This part joins a short instrument mast to the deck of a survey boat and closes a 60 mm service hole under the mast. The deck offers a flat pad 150 mm across. Centred on it are four M6 threaded inserts on a 122 mm circle, at 0, 90, 180 and 270 degrees; their heads are 15 mm across and carry the part 2 mm above the pad, over a sponge gasket. The gasket is a whole disc, cut out only round those heads, so it also covers the service hole and stops rain that gets past the spigot or the mast's screws. The mast is 36 mm across, with a spigot 11.95 mm across and 4 mm long, and four M4 threads on a 25 mm circle at 45 degrees to the M6 ones. A knock at the top brings 10 N m to the joint. It lives in rain and fresh water, and 150 are needed a year.

A disc with a central bore is turning work, and 150 a year don't pay for a casting pattern. I use 6061-T6, anodised black against the weather.

The outside is 144 mm. That covers the M6 heads and the gasket, and stays 3 mm inside the pad's edge. The plate is 5 mm thick and rises to 7 mm under the mast, where the moment enters.

The mast is held from below by four countersunk M4 screws, flush with the underside, so nothing stands into the gasket and none of the four shows. Tipping about the mast's edge, 10 N m pulls the farthest screw with up to 190 N, which M4 carries easily. A 12 mm bore centres the spigot with 0.05 mm of play. The M6 holes are 6.6 mm, drilled in a jig with the others so that the two patterns keep their 45 degrees.

CAD program (build123d, mm):

```python
"""Mast flange."""

import math
from build123d import *

FLANGE_D, FLANGE_T, FLANGE_PCD, FLANGE_BOSS = 144, 5, 122, (42, 2)
MAST_PILOT = (12, 4)
MAST_PCD = 25


def circle_of(d, count, start=0):
    return [(d / 2 * math.cos(a), d / 2 * math.sin(a)) for a in (math.radians(start + 360 * k / count) for k in range(count))]


FLANGE_SCREWS = circle_of(FLANGE_PCD, 4)


def turned(points):
    """A body of revolution about z through (radius, z) points."""
    with BuildPart() as body:
        with BuildSketch(Plane.XZ):
            Polygon(*points, align=None)
        revolve(axis=Axis.Z)
    return body.part


def countersunk(d, z, length):
    """The room for an ISO 10642 screw whose head is flush at z."""
    r, clear = 1.12 * d, {3: 1.7, 4: 2.25}[d]
    return turned([(0, z - length), (clear, z - length), (clear, z - r + clear), (r, z), (r, z + 1), (0, z + 1)])


MAST_SCREWS = circle_of(MAST_PCD, 4, 45)
FLANGE_PROFILE = [(MAST_PILOT[0] / 2, 0), (FLANGE_D / 2 - 0.5, 0), (FLANGE_D / 2, 0.5), (FLANGE_D / 2, FLANGE_T - 1), (FLANGE_D / 2 - 1, FLANGE_T), (FLANGE_BOSS[0] / 2 + 1, FLANGE_T),
                  (FLANGE_BOSS[0] / 2 - 1, FLANGE_T + FLANGE_BOSS[1]), (MAST_PILOT[0] / 2 + 0.7, FLANGE_T + FLANGE_BOSS[1]), (MAST_PILOT[0] / 2, FLANGE_T + FLANGE_BOSS[1] - 0.7)]

body, sink = turned(FLANGE_PROFILE), countersunk(4, 0, 10).rotate(Axis.X, 180)
with BuildPart() as flange:
    add(body)
    with Locations(*FLANGE_SCREWS):
        Cylinder(3.3, 20, mode=Mode.SUBTRACT)
    with Locations(*MAST_SCREWS):
        add(sink, mode=Mode.SUBTRACT)

result = flange.part
```
